Coolant and oil must not enter a motor under its power receptacle. The receptacle has a 41 mm square plate and a round barrel of 31.75 mm that passes through a 32.8 mm hole in the seat below. Its four screws stand on a 31.8 mm square about the same centre. Round each screw the seat has a metal land, 5.2 mm in diameter and 1.2 mm high, on which the plate is clamped hard, so the gap to be sealed is 1.2 mm. The screws have seals of their own under their heads. The motor's surface gets hot. We need 10,000 a year.

The gap is flat and its height is fixed by the lands, so a flat sheet gasket is enough and a steel-rule die cuts it without a mould. Nitrile rubber stands up to oil and coolant.

The sheet is 1.5 mm thick. Clamped to 1.2 mm it is squeezed 20%, and however hard the screws are pulled, the lands prevent more.

The barrel hole is 32.35 mm, 0.3 mm clear all round, and the four land holes are 5.4 mm, so the rubber drops over the lands without being pinched on top of them. Between barrel hole and land holes 3.6 mm of rubber remains, and at least 2.4 mm outside the lands. The outline is 42 mm square with 0.8 mm corners and shows 0.5 mm beyond the plate on each side.

CAD program (CadQuery, mm):

```python
"""Power gasket."""

import cadquery as cq

GASKET = 1.5
LAND = 5.2
GASKET_OVER, GASKET_CORNER = 1, 0.8                # how much wider than the plate, half on each side; corner radius
POWER_SHELL = dict(plate=41, holes=31.8, thread=34.9, mouth=30.5, barrel=31.75)     # size 22, 1 3/8-18 UNEF


def on_square(side):
    return [(x * side / 2, y * side / 2) for x, y in ((1, 1), (-1, 1), (-1, -1), (1, -1))]


shell = POWER_SHELL

gasket = (
    cq.Workplane("XY")
    .rect(shell["plate"] + GASKET_OVER, shell["plate"] + GASKET_OVER)
    .extrude(GASKET)
    .edges("|Z")
    .fillet(GASKET_CORNER)
    .faces(">Z")
    .workplane(origin=(0, 0, GASKET))
    .hole(shell["barrel"] + 2 * 0.3)
    .pushPoints(on_square(shell["holes"]))
    .hole(LAND + 2 * 0.1)
)

result = gasket
```
